Holder for one rotor drive of a toy quadcopter, and the leg it lands on. Datum: rotor axis, +x outward, z = 0 at the frame's lower edge.

- Motor: can 7 x 16, axis at x = -6.75, front face at z 3.0, pushed in from above. It sheds about 0.9 W in hover. Two 0.7 mm leads leave its rear and must reach the inward spoke.
- Two bushes 1.5 x 3 x 2 on the rotor axis: upper one's top at z 3.4, lower one's underside at z -4.5. The shaft's head, 2.6 across, turns below it.
- Gear centres of 6.75 must hold: module 0.3.
- The frame's pod is pear-shaped, radii 7.2 about the rotor and 4.75 about the motor, wall 0.8.
- 1.4 mm screws go up into the spokes' 4.1 wide channels, 9.3 from the rotor axis at ±60°, and at (-16.3, 0.5). The frame's blocks that they bite into start at z 1.2.
- Ground at z -26.3. Worst load: a 69 g craft falling 1.5 m onto one leg.
- 800,000 a year.

Gear centres decide this piece. Motor seat and bearing tower are one PP moulding, and one core forms the motor's bore and the upper bush's seat, so 6.75 mm is set in steel. PP also gives when the craft lands on one leg.

The motor tube is 9.4 mm across with walls of about 1 mm. Four crush ribs at 6.8 mm grip the 7.0 can, so its tolerance doesn't matter much, and a shoulder 13 mm below the frame's edge stops it. An inward slot lets the leads rise into a duct under the spoke. An outward slot, 10.5 mm high, lets heat out and needs the mould's one slide.

The tower is 4.8 mm across at its ends and has a 2.9 mm seat at each for the bushes. Between them the bore narrows to 2.2 mm, which stops both.

A tray closes the pod, with a 1.2 mm lip entering it. Three ears lie in the spoke channels, and the inward one is forked so that the leads pass. The tube ends in a closed, rounded foot 6 mm across.

The part in CadQuery (millimetres):

```python
"""Motor cup. Here z = 0 is the ground; the frame's lower edge, the brief's z = 0, is at Z_SEAM."""

import math
import cadquery as cq

WALL, ABS_WALL = 0.8, 0.9
DRAFT = 1
LEAN = math.tan(math.radians(DRAFT))
PLAY = 0.15  # between mouldings
LEAD_IN = 0.3
Z_SEAM = 26.3
OUTER_SPOKES = (60, -60)
POD_R = 7.2
POD_NOSE_R = 4.75
CLEAR_D = 1.6
CUP_SCREW_R = 9.3
NOSE_SCREW = (-16.3, 0.5)  # in the inward spoke, off its middle so that the leads pass
MODULE = 0.3
PINION_TEETH = 11
GEAR_TEETH = 34
CENTRES = MODULE * (PINION_TEETH + GEAR_TEETH) / 2
BUSH_PRESS = 0.1
CRUSH = 0.2
MOTOR_D = 7
MOTOR_L = 16
Z_MOTOR = 29.3
BUSH_D = 3
BUSH_L = 2
Z_TOWER_FOOT, Z_TOWER_TOP, TOWER_D, TOWER_BORE = 21.8, 29.7, 4.8, 2.2
Z_TRAY, TRAY_EDGE, LIP_H = 23.8, 0.5, 1.2
Z_TUBE, Z_FOOT, FOOT_R, FOOT_EDGE, TUBE_TAPER = 7.5, 4.8, 3, 0.8, 0.25
CRUSH_RIB_W, SEAT_PLAY, SEAT_TAPER = 0.6, 0.08, 0.13
SLOT_W, Z_SLOT, Z_SLOT_TOP = 1.7, 10, 20.5
DUCT_W, DUCT_END, Z_DUCT = 3.4, 14.4, 18.5
CUP_EAR_W = 3.8  # three ears, as high as the lip, lie in the spokes' channels


def level(z, x=0):
    return cq.Workplane("XY", origin=(x, 0, z))


def spoke_points(radius):
    """Points on the two outer spokes of a pod."""
    return [(radius * math.cos(math.radians(a)), radius * math.sin(math.radians(a))) for a in OUTER_SPOKES]


def pear(radius, z):
    """Outline of a pod: round about the rotor axis, with a smaller nose about the motor."""
    nose = radius - POD_R + POD_NOSE_R
    sin = (radius - nose) / CENTRES
    cos = math.sqrt(1 - sin * sin)
    return (
        level(z)
        .moveTo(-radius * sin, -radius * cos)
        .threePointArc((radius, 0), (-radius * sin, radius * cos))
        .lineTo(-CENTRES - nose * sin, nose * cos)
        .threePointArc((-CENTRES - nose, 0), (-CENTRES - nose * sin, -nose * cos))
        .close()
    )


def turned_body(profile):
    """A body of revolution about Z from (radius, z) corners."""
    return cq.Workplane("XZ").polyline(profile).close().revolve(360, (0, 0, 0), (0, 1, 0))


def post(d, z_root, z_tip):
    """A round boss that narrows by the draft from its root to d at its tip."""
    return turned_body([(0, z_root), (d / 2 + abs(z_tip - z_root) * LEAN, z_root), (d / 2, z_tip), (0, z_tip)])


CUP_SCREWS = [*spoke_points(CUP_SCREW_R), NOSE_SCREW]
NOSE_EAR_END = CUP_EAR_W / 2 - NOSE_SCREW[0]
Z_MOTOR_SEAT = Z_MOTOR - MOTOR_L


def cup_tube():
    """The motor tube with its rounded shoulder and its foot, as a full body about the motor's axis."""
    tube_r = POD_NOSE_R - PLAY / 3
    foot = (FOOT_R - PLAY, 0)
    shoulder = (tube_r - TUBE_TAPER, Z_FOOT)
    profile = (
        cq.Sketch()
        .polygon([(0, 0), foot, (FOOT_R, Z_FOOT), shoulder, (tube_r, Z_SEAM), (0, Z_SEAM), (0, 0)])
        .vertices(cq.selectors.NearestToPointSelector((*shoulder, 0)))
        .fillet(1.4)
        .reset()
        .vertices(cq.selectors.NearestToPointSelector((*foot, 0)))
        .fillet(FOOT_EDGE)
        .reset()
    )
    return cq.Workplane("XZ").placeSketch(profile).revolve(360, (0, 0, 0), (0, 1, 0))


def motor_room():
    """A drafted bore with a shoulder, less four straight crush ribs that grip the can."""
    grip_r, foot_r = (MOTOR_D - CRUSH) / 2, FOOT_R - WALL
    seat_r, room_r = MOTOR_D / 2 + SEAT_PLAY, MOTOR_D / 2 - 0.45
    room = turned_body([(0, WALL), (foot_r - PLAY, WALL), (foot_r, Z_FOOT + WALL), (room_r - PLAY, Z_TUBE), (room_r, Z_MOTOR_SEAT), (seat_r, Z_MOTOR_SEAT),
                        (seat_r + SEAT_TAPER, Z_SEAM), (0, Z_SEAM)])
    rib = (
        cq.Workplane("XZ")
        .polyline([(grip_r, Z_MOTOR_SEAT), (POD_NOSE_R, Z_MOTOR_SEAT), (POD_NOSE_R, Z_SEAM), (seat_r + 2 * SEAT_TAPER, Z_SEAM), (grip_r, Z_SEAM - 1)])
        .close()
        .revolve(math.degrees(CRUSH_RIB_W / grip_r), (0, 0, 0), (0, 1, 0))
    )
    for angle in (45, 135, 225, 315):
        room = room.cut(rib.rotate((0, 0, 0), (0, 0, 1), angle))
    return room


def duct(inset):
    """The wire duct under the inward spoke, as a full body."""
    width, root = DUCT_W - 2 * inset, CENTRES + MOTOR_D / 2 - 1
    length = DUCT_END - inset - root
    plan = cq.Sketch().rect(length, width).vertices("<X").fillet(width / 3).reset()
    return level(Z_SEAM, -root - length / 2).placeSketch(plan).extrude(Z_DUCT + inset - Z_SEAM, taper=DRAFT / 2)


def lead_slot():
    """The inward slot of the tube, in which the motor's leads rise to the duct."""
    return (
        cq.Workplane("YZ", origin=(-CENTRES, 0, 0))
        .polyline([(-SLOT_W / 2 + 0.1, Z_SLOT), (SLOT_W / 2 - 0.1, Z_SLOT), (SLOT_W / 2 + 0.05, Z_SEAM), (-SLOT_W / 2 - 0.05, Z_SEAM)])
        .close()
        .extrude(-POD_NOSE_R)
    )


def cooling_slot(reach):
    """The outward slot of the tube, out to reach from the motor's axis."""
    return (
        cq.Workplane("YZ", origin=(-CENTRES, 0, (Z_SLOT_TOP + Z_SLOT) / 2))
        .slot2D(Z_SLOT_TOP - Z_SLOT, SLOT_W - 0.2, 90)
        .extrude(reach)
    )


def ear_block(x, length, width, taper):
    """A block as high as the lip, with rounded corners, from x outwards along X."""
    plan = cq.Sketch().rect(length, width).vertices().fillet(0.5).reset()
    return level(Z_SEAM, x + length / 2).placeSketch(plan).extrude(LIP_H, taper=taper)


lip_r = POD_R - WALL - PLAY

# the tray that closes the pod head, with a lip that enters it
tray = cq.Solid.makeLoft([pear(POD_R, Z_SEAM).val(), pear(POD_R - PLAY, Z_TRAY).val()], True)
cup = cq.Workplane(obj=tray).edges("<Z").fillet(TRAY_EDGE)
lip = (
    cq.Sketch()
    .face(pear(lip_r, 0).val())
    .push([(-CENTRES / 2 - POD_R, 0)])
    .rect(2 * POD_R, 2 * POD_R, mode="s")
    .reset()
)
cup = cup.union(level(Z_SEAM).placeSketch(lip).extrude(LIP_H, taper=4 * DRAFT))
cup = cup.cut(pear(lip_r - WALL, Z_TRAY + WALL).extrude(Z_SEAM + LIP_H - Z_TRAY - WALL))

# a screw ear in each spoke; the inward one stands on the duct and is forked for the leads
ear = (
    level(Z_SEAM)
    .moveTo(lip_r - WALL / 2, -CUP_EAR_W / 2)
    .lineTo(CUP_SCREW_R, -CUP_EAR_W / 2)
    .threePointArc((CUP_SCREW_R + CUP_EAR_W / 2, 0), (CUP_SCREW_R, CUP_EAR_W / 2))
    .lineTo(lip_r - WALL / 2, CUP_EAR_W / 2)
    .close()
    .extrude(LIP_H, taper=DRAFT)
)
for angle in OUTER_SPOKES:
    cup = cup.union(ear.rotate((0, 0, 0), (0, 0, 1), angle))
nose_ear = ear_block(-NOSE_EAR_END, NOSE_EAR_END - CENTRES - POD_NOSE_R, CUP_EAR_W, DRAFT)
fork = ear_block(ABS_WALL - DUCT_END, POD_NOSE_R, DUCT_W - 2 * ABS_WALL + 0.1, -DRAFT)
cup = cup.union(nose_ear.cut(fork))
cup = cup.cut(level(Z_SEAM).pushPoints(CUP_SCREWS).circle(CLEAR_D / 2).extrude(LIP_H, taper=-DRAFT))

# motor tube, wire duct and bearing tower
cup = (
    cup.union(cup_tube().translate((-CENTRES, 0, 0)))
    .union(duct(0))
    .union(post(TOWER_D, Z_TRAY + WALL / 2, Z_TOWER_TOP))
    .union(post(TOWER_D, Z_TRAY + WALL / 2, Z_TOWER_FOOT))
)

# the seat of a 7 mm motor can, and the room for its leads below
cup = (
    cup.cut(motor_room().translate((-CENTRES, 0, 0)))
    .cut(duct(ABS_WALL))
    .cut(lead_slot())
    .cut(cooling_slot(POD_NOSE_R))
)

# seats of two bushes 1.5 x 3 x 2
bush_r, bore_r, lead = (BUSH_D - BUSH_PRESS) / 2, TOWER_BORE / 2, LEAD_IN / 2
low, high = Z_TOWER_FOOT, Z_TOWER_TOP
cup = cup.cut(turned_body([(0, low), (bush_r + lead, low), (bush_r, low + LEAD_IN), (bush_r, low + BUSH_L), (bore_r, low + BUSH_L), (bore_r + 0.05, high - BUSH_L),
                           (bush_r, high - BUSH_L), (bush_r, high - LEAD_IN), (bush_r + lead, high), (0, high)]))

result = cup
```
